In a small vacuum reactor a graphite plate glows at up to 800 °C. This part presses one end of the plate, with its current leaf, onto a lower jaw.
- Datum: the plate's middle, and the lower jaw's flat top.
- Plate: 40 x 25 x 2 mm, corner radius 1.5 mm. Cover only its last 5 mm.
- Leaf: 0.5 mm thick, under that end. Its 9 mm wide neck leaves outward on the centre line and turns up 26 mm out.
- Pad on the plate: graphite foil, 4 x 20 mm, centred 18 mm out. Squeeze it from 1.5 to 1.25 mm, whatever the torque; it pushes back with about 400 N.
- Lower jaw: two M3 threads, 18.5 mm out and 15.5 mm either side of the centre line.
- The part runs near 500 °C, and near 800 °C at full voltage, in vacuum, argon and ethanol vapour.
- 60 a year.

The pad's squeeze must not depend on the screws, so the jaw's two ends land metal to metal on the lower jaw and a depth sets the gap. The pocket is 3 mm deep and the pad's seat 0.75 mm deeper. That makes 3.75 mm: leaf 0.5, plate 2, pad 1.25.

Molybdenum grows about as graphite does and doesn't creep at 800 °C, as steel would. The jaw is milled, 7 x 40 x 8 mm. It starts 15 mm from the plate's middle and ends 4 mm short of the rising leaf.

The pocket leaves the plate 0.1 mm at its sides and end. The 4 mm wide seat keeps the foil from sliding off sideways, and a notch of 9.2 x 1 mm lets the leaf's neck out.

Above the seat 4.25 mm of metal remains. Counting only that, 400 N spread over the pad bends it to about 100 MPa (2100 N mm / 21 mm³).

CAD program (build123d, mm):

```python
"""Upper jaw. Its ends are screwed home on the lower jaw, so that the seat's depth, not the torque, squeezes the pad: by a sixth, for about
400 N on plate and leaf. Jaws and screws are molybdenum, which grows as the graphite does and doesn't creep at 800 C.
The leaf's neck leaves by the notch.
The origin lies on the lower jaw's top, 18.5 mm out from the plate's middle; x runs outward."""

from build123d import *

M3_CLEAR = 3.4
HEATER_L, HEATER_W = 40, 25
HEATER_T = 2
LEAF_T = 0.5
LEAF_SLOT_W = 9.2
LEAF_SLOT = 1
JAW_X = 18.5
JAW_W = 7
JAW_L = 40
JAW_SCREW_Y = 15.5
UPPER_JAW_T = 8
JAW_PLAY, JAW_CORNER, HEATER_CORNER = 0.1, 1, 1.5
PAD_X, PAD_W, PAD_L, PAD_SEAT = 18, 4, 20, 0.75
PAD_T = 1.25
JAW_POCKET = LEAF_T + HEATER_T + PAD_T - PAD_SEAT
ON_FACE = (Align.CENTER, Align.CENTER, Align.MIN)


def jaw(thickness, hole):
    with BuildPart() as p:
        with BuildSketch():
            RectangleRounded(JAW_W, JAW_L, JAW_CORNER)
            with Locations((0, JAW_SCREW_Y), (0, -JAW_SCREW_Y)):
                Circle(hole / 2, mode=Mode.SUBTRACT)
        extrude(amount=thickness)
    return p.part


with BuildPart() as p:
    add(jaw(UPPER_JAW_T, M3_CLEAR))
    with BuildSketch():
        with Locations((-JAW_X, 0)):
            RectangleRounded(HEATER_L + 2 * JAW_PLAY, HEATER_W + 2 * JAW_PLAY, HEATER_CORNER + JAW_PLAY)
    extrude(amount=JAW_POCKET, mode=Mode.SUBTRACT)
    with BuildSketch(Plane.XY.offset(JAW_POCKET)):
        with Locations((PAD_X - JAW_X, 0)):
            SlotCenterToCenter(PAD_L, PAD_W, rotation=90)
    extrude(amount=PAD_SEAT, mode=Mode.SUBTRACT)
    Box(JAW_W, LEAF_SLOT_W, LEAF_SLOT, align=ON_FACE, mode=Mode.SUBTRACT)

result = p.part
```
